A throttle cable with a bare 1 mm wire end has to be clamped to a servo arm and stay free to swivel as the arm turns. The arm's blade is 2.5 mm thick with a 3.2 mm hole; take its upper face as zero. The wire should run 2.6 mm above that face. The pull reaches 96 N at stall and is 16 N in steady use. A bought M3 × 4 pan-head screw does the clamping from above. It has a locking patch on its thread against the vibration. It ends in a dog point 2 mm across and 0.75 mm long, and owners undo it with a screwdriver. From below, a DIN 6799 clip for a 2.3 mm groove, 0.6 mm thick, holds the part in the blade. Above the face, 8 mm is free for this part without its screw. Damp, oily and always vibrating. 100,000 pieces a year.

Brass resists damp, runs well in a moulded or metal arm and suits bar turning, so the barrel is C360: turned stem first, cross-drilled and tapped from the top.

The head is 5.8 mm across and 6.5 mm high, with a 2 mm cross hole at 3.1 mm. The drilled hole for the screw stops 4.3 mm down, 0.1 mm above the bottom of the cross hole. Its floor must be cut flat, with a flat-bottomed drill, as an ordinary drill's point would go 0.75 mm deeper. The wire therefore rests in an unbroken groove and isn't pushed into a pit. A 1 mm wire clamped down there lies 0.5 mm below the cross hole's axis, so it runs 2.6 mm above the blade, as asked; with the hole itself at 2.6 mm, the wire would run 0.5 mm too low. The 8 mm allows the 6.5 mm head; one of 6 mm would leave the screw 0.5 mm less thread above the wire. The screw's tip can go 0.6 mm past first touch on a 1 mm wire before its head seats. Its dog point reaches the wire while the thread stays clear of the tap's run-out.

The stem is 3.0 mm, 0.2 mm under its hole. At 96 N its root bends to about 94 MPa. The clip's groove starts 2.7 mm below the head, which leaves 0.2 mm of play on the blade, so the barrel swivels.

The part in CadQuery (millimetres):

```python
"""Barrel."""

import cadquery as cq

end_play = 0.2
m3_d, m3_pitch, m3_core = 3.0, 0.5, 2.5
lead_in = 0.3
blade_z = (41.5, 44.0)
barrel_d = 5.8
barrel_h = 6.5
barrel_break = 0.15
cable_hole_d, cable_hole_z = 2.0, 3.1  # a 1 mm wire lies on the bottom of the hole, so its axis runs at 2.6
stem_d = 3.0
stem_end = 1.0
clip_groove_d = 2.3
clip_t = 0.6
barrel_drill_depth = 4.3
barrel_tap_depth = barrel_drill_depth - 1.5 * m3_pitch


def turned(outline):
    """A half section of (radius, z) corners, revolved about z."""
    return cq.Workplane("XZ").polyline(outline).close().revolve(360, (0, 0, 0), (0, 1, 0))


groove_top = blade_z[0] - blade_z[1] - end_play  # from the barrel's seat
groove_bottom = groove_top - clip_t - 0.05
stem_tip = groove_bottom - stem_end

r, stem_r, groove_r = barrel_d / 2, stem_d / 2, clip_groove_d / 2
body = turned([(0, stem_tip), (stem_r - lead_in, stem_tip), (stem_r, stem_tip + lead_in), (stem_r, groove_bottom),
               (groove_r, groove_bottom), (groove_r, groove_top), (stem_r, groove_top), (stem_r, 0),
               (r - barrel_break, 0), (r, barrel_break), (r, barrel_h - barrel_break), (r - barrel_break, barrel_h),
               (0, barrel_h)])
cable_hole = (
    cq.Workplane("YZ")
    .center(0, cable_hole_z)
    .circle(cable_hole_d / 2)
    .extrude((barrel_d + 1) / 2, both=True)
)

result = (
    body
    .faces(">Z").workplane(origin=(0, 0, barrel_h))
    .cboreHole(m3_core, m3_d, barrel_tap_depth, barrel_drill_depth)
    .cut(cable_hole)
)
```
